Job: the sheet for a small servo motor's rotor core, 1.48 million a year. The core is two stacks of 13.3 mm, one behind the other on the shaft, each closed by a separate end sheet.

The shaft's seat is a knurl whose crests are ground to 19.06 mm. The stacks are pressed over it and must not slip at 4.5 N m for the two together. Ten arc magnets are bonded round each stack. Their inner faces lie on a radius of 20.4 mm, each covers 33.4°, and they are 2 mm thick at the edges. They need to be placed by the core itself, without a gauge.

The second stack is turned 3° against the first, so the press must be able to hold each one at a known angle. Top speed is 6500 r/min.

The core carries the magnets' flux, so I use electrical steel, 0.35 mm M270-35A. It is stamped in a die that interlocks the sheets and gives out whole stacks.

The outside is 40.8 mm, to suit the magnets. Ten ribs, 0.8 mm wide and 0.6 mm high, stand in the gaps between them and leave about 0.06 mm on each side. They place the magnets, but stay well below the 2 mm edges, so that little flux leaks across.

The bore is 19 mm, held to -0.02 and +0.04, so even the widest bore has 0.02 mm of interference on a 19.06 mm knurl. Five holes of 3 mm on a 28 mm circle take the press's pins and set the stack's angle. They leave 4.9 mm of iron outside them for the flux. Five half-sheared pegs of 1.2 mm lie between the holes on the same circle.

The part in build123d (millimetres):

```python
"""Rotor lamination."""

import math
from build123d import *

SHEET = 0.35
LOCK_D = 1.2
LOCK_H = 0.2
LOCK_FIT = 0.01
POLES = 10
ROTOR_CORE_D = 40.8
ROTOR_BORE = 19
RIB_W, RIB_H, JIG_HOLE, JIG_CIRCLE = 0.8, 0.6, 3, 28
LOW = (Align.CENTER, Align.CENTER, Align.MIN)


def polar(r, degrees):
    return r * math.cos(math.radians(degrees)), r * math.sin(math.radians(degrees))


ROTOR_LOCKS = [polar(JIG_CIRCLE / 2, 360 / POLES * k) for k in range(1, POLES, 2)]


def rotor_outline():
    """The core, with a low rib between each two magnets."""
    with BuildSketch(mode=Mode.PRIVATE) as s:
        Circle(ROTOR_CORE_D / 2)
        with PolarLocations(ROTOR_CORE_D / 2, POLES, 180 / POLES):
            Rectangle(2 * RIB_H, RIB_W)
        Circle(ROTOR_BORE / 2, mode=Mode.SUBTRACT)
        with PolarLocations(JIG_CIRCLE / 2, POLES // 2):  # the press clocks each stack by these
            Circle(JIG_HOLE / 2, mode=Mode.SUBTRACT)
    return s.sketch


outline = rotor_outline()
locks = ROTOR_LOCKS
last = False

with BuildPart() as p:
    extrude(outline, SHEET, dir=(0, 0, 1))
    with Locations(*locks):
        Cylinder(LOCK_D / 2, SHEET if last else LOCK_H, align=LOW, mode=Mode.SUBTRACT)
    if not last:
        with Locations(*[(x, y, SHEET) for x, y in locks]):
            Cylinder((LOCK_D + LOCK_FIT) / 2, LOCK_H, align=LOW)

result = p.part
```
